Twenty-four 2 V lead-acid cells must be joined in series in a cart's battery; we want one link for every joint. That is 23 a cart, 1,380 a year.

Cells stand in a grid at a pitch of 107 mm across and 172 mm along. Each has two poles, 32.5 mm either side of its middle in the long direction. Neighbouring poles to be joined are therefore 107 mm apart in both directions, give or take 0.5 mm as the cells settle.

A pole is 20 mm across, with an M8 thread and a flange bolt of 18 mm. A vent cap of 26 mm diameter sits in the middle of every cell and must stay free.

Current is 115 A continuous and 210 A at peak. Acid mist is present.

Since both joints span 107 mm, a flat straight link with two holes does for all 23.

Copper, 25 × 3 mm, has 75 mm² of section: 2.8 A/mm² at the 210 A peak. Over 107 mm its resistance is about 0.025 mΩ, so 115 A makes only 0.33 W of heat per link. Tin protects the contact faces from acid mist.

The 25 mm width covers the whole pole and the bolt's flange. Rounded ends reach 12.5 mm past the pole's centre, which leaves 7 mm to the vent cap. The 9 mm holes let each M8 bolt shift by 0.5 mm, so settled cells don't strain their poles.

Laser-cutting suits a flat shape in this number and needs no punch.

CAD program (FreeCAD, mm):

```python
"""Cell link."""

import FreeCAD as App
import Part
from FreeCAD import Vector

CELL_SIZE = (106, 171, 300)
CELL_GAP = 1
CELL_X = CELL_SIZE[0] + CELL_GAP
LINK_W, LINK_T = 25, 3
CLEAR = {3: 3.4, 4: 4.5, 5: 5.5, 6: 6.6, 8: 9, 10: 11, 12: 13.5, 16: 17.5, 20: 22}

x, r = CELL_X / 2, LINK_W / 2
slot = Part.Wire([
    Part.LineSegment(Vector(-x, -r, 0), Vector(x, -r, 0)).toShape(),
    Part.Arc(Vector(x, -r, 0), Vector(x + r, 0, 0), Vector(x, r, 0)).toShape(),
    Part.LineSegment(Vector(x, r, 0), Vector(-x, r, 0)).toShape(),
    Part.Arc(Vector(-x, r, 0), Vector(-x - r, 0, 0), Vector(-x, -r, 0)).toShape(),
])
link = Part.Face(slot).extrude(Vector(0, 0, LINK_T))
for hole_x in (x, -x):
    link = link.cut(Part.makeCylinder(CLEAR[8] / 2, LINK_T, Vector(hole_x, 0, 0)))

result = link
Part.show(result)
```
